Turned by a gloved hand, this screw holds a drone's folding arm up against 3.4 N m of droop, three times that in a hard landing, about a hinge 46.5 mm below the screw's seat. Measured down from that seat, its housing has a 7.1 mm pocket to 4.5 mm, holding an O-ring of 4.5 mm bore and 1.5 mm cord, then an M6 × 1 thread to 15.2 mm, and a 1.5 mm spring pin crosses the pocket at 3.3 mm, 3.2 mm beside the axis; the arm's crown lies at 16.5 mm, with a 5 mm hole opening to 7 mm in a 60° funnel. Six turns must free the arm, the screw must stay captive, and it should find its hole with the arm 4° low; it works outdoors, 1,500 a year.

The tip takes the droop sideways, about 27.5 mm above the hinge: 10 N m in a hard landing gives 370 N. Some 4 mm beyond the thread, that bends the 4.8 mm tip to about 136 MPa. The cone also slides on the funnel at every locking, so I turn the screw from 420 stainless and harden it.

An arm 4° low puts its hole about 2.1 mm off. A 60° cone ending in a 2.2 mm point still lands inside the 7 mm funnel and draws the arm up.

Below the head, a 4.7 mm waist runs 10 mm. It squeezes the O-ring by a fifth against shaking loose, and clears the spring pin by 0.1 mm. After six turns the thread's shoulder meets that pin, and the 22 mm shank has just left the crown. The head is 12 mm across and 4 mm high. On a smooth rim, with only friction to hold it, a wet glove can slip before the cone has drawn the arm up and the head is home. So the rim has a straight knurl of 1 mm pitch over its full height, 37 grooves 0.4 mm deep. It is rolled before hardening, on a rim turned to 11.7 mm, which it swells to 12 mm.

The part in FreeCAD (millimetres):

```python
"""Lock screw. Its head seats on z = 0; the plain tip points down and enters the arm's crown."""

import math
import FreeCAD as App
import Part
from FreeCAD import Vector

EASE = 0.3
LOCK_HEAD_D = 12
LOCK_HEAD_H = 4
KNURL_GROOVES, KNURL_DEPTH = 37, 0.4  # a grip for wet gloves, at 1 mm pitch
LOCK_M = 6
LOCK_TIP_D = 4.8
LOCK_L = 22
LOCK_TIP_L = 5.8
LOCK_POINT_D = 2.2
LOCK_CONE = 30
LOCK_WAIST_D, LOCK_WAIST_L = 4.7, 10


def turned(profile):
    """A solid turned about z from (radius, z) corners."""
    points = [Vector(r, 0, z) for r, z in profile]
    face = Part.Face(Part.makePolygon(points + points[:1]))
    return face.revolve(Vector(0, 0, 0), Vector(0, 0, 1), 360)


LOCK_POINT_L = (LOCK_TIP_D - LOCK_POINT_D) / 2 / math.tan(math.radians(LOCK_CONE))

head, tip, waist = LOCK_HEAD_D / 2, LOCK_TIP_L - LOCK_L, LOCK_WAIST_D / 2
step = (LOCK_M - LOCK_TIP_D) / 2

screw = turned([
    (0, -LOCK_L), (LOCK_POINT_D / 2, -LOCK_L), (LOCK_TIP_D / 2, LOCK_POINT_L - LOCK_L), (LOCK_TIP_D / 2, tip), (LOCK_M / 2, tip + step),
    (LOCK_M / 2, -LOCK_WAIST_L), (waist, -LOCK_WAIST_L), (waist, 0),
    (head - EASE, 0), (head, EASE), (head, LOCK_HEAD_H - EASE), (head - EASE, LOCK_HEAD_H), (0, LOCK_HEAD_H),
])

corners = [
    Vector(head + KNURL_DEPTH, 0, 0),
    Vector(head, KNURL_DEPTH, 0),
    Vector(head - KNURL_DEPTH, 0, 0),  # its inner corner cuts the groove
    Vector(head, -KNURL_DEPTH, 0),
]
groove = Part.Face(Part.makePolygon(corners + corners[:1])).extrude(Vector(0, 0, LOCK_HEAD_H))
grooves = [
    groove.rotated(Vector(0, 0, 0), Vector(0, 0, 1), i * 360 / KNURL_GROOVES)
    for i in range(KNURL_GROOVES)
]
knurled = screw.cut(grooves)

result = knurled
Part.show(result)
```
